This wall closes the right side of the arm's bay and carries the arm's right-hand bearing. Datum is the arm's pivot; points are (rearward, up) in mm.

- Skin, a welded shell of 3 mm 5052: outer face through (135, −20), (17, 83) rounded 70, (−155, −3) rounded 12, and (−210, −177).
- Bay floor, 3 mm: butts on the wall, its top rising rearward at 20° from the last point. Its upturned end reaches 140.
- Deck: underside 7 mm below the first point, rising rearward at 18°.
- Bearing flange: 76 mm spigot, 108 mm rim, four M5 screws on a 92 mm circle, in line with its partner across the bay.
- Hand opening for fitting a sensor: 96 mm at (−105, −58). Its 124 mm cover takes six M4 screws on a 110 mm circle.

A shot pushes the bearing rearward with 3.1 kN. We build 20 a year.

The wall has to weld to 5052 skins and still hold a bearing in line, so it is 5052 plate, laser-cut to the skin's outline.

Thickness comes from the screws. 5 mm gives the cover's M4 screws seven turns of thread, and after facing, 4.5 mm is left for the flange's M5 screws. No nuts are needed in a space that only a hand can reach. The spigot's bearing pressure is small: 3,100 N / (76 × 4.5 mm) = 9 MPa.

Welding will pull the plate, so the laser cuts the bearing hole at only 72 mm. On the welded shell it is bored to 76, and a 109 mm circle round it is faced 0.5 mm deep, in one line with the other side. Between the bearing hole and the hand opening 34 mm of plate remains, and the flange's rim clears the cover by 4 mm.

CAD program (build123d, mm):

```python
"""Hatch wall. x runs rearward, y up and z toward the bay; the arm's pivot, the brief's datum, lies at (-135, 337)."""

from math import cos, radians, sin, tan
from build123d import *

LEFT, RIGHT = 1, -1
PLATE, CHEEK_PLATE, RIM_PLATE, SHEET = 3, 5, 4, 2  # sheet gauges
LEDGE = RIM_PLATE + PLATE
WAIST_Z = 317
DECK_SLOPE = 18
BAY_SLOPE = 20
CROWN, CROWN_R = (-118, 420), 70
NOSE, NOSE_R = (-290, 334), 12
CHIN = (-345, 160)
BELLY_Z = 96
FLOOR_Z = BELLY_Z + PLATE
ACCESS_AT = (-240, 279)
ACCESS_D = 96
ACCESS_BOLT_R = 55
SHOULDER = (-135, 337)
FLANGE_D = 108
FLANGE_SPIGOT_D = 76
FLANGE_BOLT_R = 46
FACING = 0.5
PINION_AT = (-55, 210)
LIFT_MOTOR_TILT = 8
LIFT_BOLT_R = 37.5
LIFT_SPIGOT_D = 40
LIFT_SLIDE = (-2, 12)  # slots of the left wall only
CLEAR = {3: 3.4, 4: 4.5, 5: 5.5, 6: 6.6, 8: 9}


def slope(angle):
    return tan(radians(angle))


def polar(radius, angle):
    return radius * cos(radians(angle)), radius * sin(radians(angle))


def diagonals(radius):
    return [polar(radius, 45 + 90 * k) for k in range(4)]


def deck_z(y, below=0):
    return WAIST_Z + y * slope(DECK_SLOPE) - below / cos(radians(DECK_SLOPE))


def bay_z(y, below=0):
    return CHIN[1] + (y - CHIN[0]) * slope(BAY_SLOPE) - below / cos(radians(BAY_SLOPE))


DECK = Pos(0, 0, WAIST_Z) * Rot(DECK_SLOPE, 0, 0)  # y up the slope
FLIP = Rot(180, 0, 0)


def profile(*corners, plane=Plane.XY):
    """A closed outline. A third number rounds that corner, or chamfers it if it is negative."""
    points = [c[:2] for c in corners]
    area = sum(a[0] * b[1] - a[1] * b[0] for a, b in zip(points, points[1:] + points[:1]))
    with BuildSketch(plane) as sketch:
        Polygon(*(points if area > 0 else points[::-1]), align=None)
        for u, v, size in (c for c in corners if len(c) == 3):
            corner = sketch.vertices().sort_by_distance((u, v, 0))[0]
            fillet(corner, size) if size > 0 else chamfer(corner, -size)
    return sketch.sketch


class Bore(BasePartObject):
    """A hole from the face down."""

    def __init__(self, diameter, depth):
        super().__init__(Solid.make_cylinder(diameter / 2, depth, Plane.XY.offset(-depth)), mode=Mode.SUBTRACT)


def cheek_outline():
    return [(0, WAIST_Z), (*CROWN, CROWN_R), (*NOSE, NOSE_R), CHIN]


def lift_motor_screws():
    return [Pos(*PINION_AT) * Rot(0, 0, LIFT_MOTOR_TILT) * Pos(*p) for p in diagonals(LIFT_BOLT_R)]


def access_screws():
    return [Pos(*ACCESS_AT) * Pos(*polar(ACCESS_BOLT_R, 12 + 60 * k)) for k in range(6)]


def cheek_blank(side):
    """The inner wall of a cheek, less the shoulder's seat. Its rear edge closes against the deck's rim and frame.
    Only the left one has a leg and slots, for a motor; only the right one has the hand opening"""
    leg_y, rear, ledge = PINION_AT[0] - 60, SHEET + PLATE, (DECK * Pos(0, 0, -LEDGE)).position
    foot = [(leg_y, bay_z(leg_y, PLATE), 10), (leg_y, FLOOR_Z), (rear, FLOOR_Z)] if side == LEFT else [(rear, bay_z(rear, PLATE))]
    with BuildPart() as wall:
        extrude(profile(*cheek_outline(), (CHIN[0] + 1, bay_z(CHIN[0] + 1, PLATE)), *foot, (rear, deck_z(rear, LEDGE)), (ledge.Y, ledge.Z)), CHEEK_PLATE)
        with BuildSketch():
            with Locations(SHOULDER):
                Circle(FLANGE_SPIGOT_D / 2 - 2)
            if side == LEFT:
                for places, size in (([Pos(*PINION_AT)], LIFT_SPIGOT_D + 0.3), (lift_motor_screws(), CLEAR[6])):
                    with Locations([(place.position.X + sum(LIFT_SLIDE) / 2, place.position.Y) for place in places]):
                        SlotCenterToCenter(LIFT_SLIDE[1] - LIFT_SLIDE[0], size)
            else:
                with Locations(ACCESS_AT):
                    Circle(ACCESS_D / 2)
        extrude(amount=CHEEK_PLATE, mode=Mode.SUBTRACT)
    return wall.part


def shoulder_seat(side):
    """On the face of a cheek's wall that looks into the bay."""
    return Pos(*SHOULDER) * (FLIP if side == LEFT else Pos(0, 0, CHEEK_PLATE))


side = RIGHT

with BuildPart() as wall:
    add(cheek_blank(side))
    with Locations(shoulder_seat(side)):
        Bore(FLANGE_D + 1, FACING)
        Bore(FLANGE_SPIGOT_D, CHEEK_PLATE)
        with Locations(diagonals(FLANGE_BOLT_R)):
            Bore(5, CHEEK_PLATE)
    if side == RIGHT:
        with Locations([place * FLIP for place in access_screws()]):
            Bore(4, CHEEK_PLATE)

result = wall.part
```
